This part closes the left end of a glovebox chamber, gas-tight but removable. 300 a year.

Take the lower front corner as datum, y to the back and h up. The chamber's end has its corners at (0, 0), (780, 0), (780, 936) and (115, 936). M6 studs stand on a line 16 mm inside that outline: 15 equal gaps along the bottom, 18 up the back, 13 along the top and 18 down the front. Collars 11 mm across on the studs stop the panel 2 mm from the chamber's flange, on a soft gasket.

At y 110, h 85 a stainless pipe neck 40 mm in diameter passes through, gas-tight. It carries a 0.9 kg filter that reaches 257 mm inwards.

The pressure is up to 20 mbar either way. The inside meets pure gas and is wiped with alcohol; the outside should match a painted machine.

At 20 mbar the panel carries 0.68 m² x 2000 Pa = 1.35 kN. With its edge held by the row of studs, a 3 mm sheet sees about 50 MPa there and bows by about 2 mm. A 2 mm sheet would bow about twice as far, so I stay with 3.

It is a flat sheet of 304, laser-cut to the outline with 5 mm corner radii. Folded edges would add stiffness where the flange already gives it.

The 64 stud holes are 7 mm, a millimetre over the thread, because that many welded studs never stand quite true. The panel seats on the 11 mm collars round them. The hole for the neck is 40.2 mm, a close fit for a gas-tight weld. The long cut edges are brushed by hand, and the outside is coated after the neck is welded in.

The model, in CadQuery:

```python
"""Left end panel."""

from math import cos, radians, tan
import cadquery as cq

DEPTH, STAND_H = 780, 970
BOX_H, LEAN = 936, 7
WALL = 3  # shell and end panels
END_BOLT_INSET, END_BOLT_GAPS = 16, (15, 18, 13, 18)
LEFT_PORT = (110, 1055)  # y, z
PIPE_D = 40
WELD_PLAY = 0.2
STUD_HOLE = 7


def front_y(height, inset=0):
    return height * tan(radians(LEAN)) + inset / cos(radians(LEAN))


def end_outline(inset):
    """The chamber's end, in y and height over the stand."""
    return [
        (front_y(inset, inset), inset),
        (DEPTH - inset, inset),
        (DEPTH - inset, BOX_H - inset),
        (front_y(BOX_H - inset, inset), BOX_H - inset),
    ]


BOLT_CORNERS = end_outline(END_BOLT_INSET)
END_BOLTS = [
    (a[0] + (b[0] - a[0]) * k / n, a[1] + (b[1] - a[1]) * k / n)
    for a, b, n in zip(BOLT_CORNERS, BOLT_CORNERS[1:] + BOLT_CORNERS[:1], END_BOLT_GAPS)
    for k in range(n)
]

result = (
    cq.Workplane("XY")
    .polyline(end_outline(0))
    .close()
    .extrude(WALL)
    .edges("|Z")
    .fillet(5)
    .faces(">Z")
    .workplane(origin=(0, 0, WALL))
    .pushPoints(END_BOLTS)
    .hole(STUD_HOLE)
    .pushPoints([(LEFT_PORT[0], LEFT_PORT[1] - STAND_H)])
    .hole(PIPE_D + WELD_PLAY)
)
```
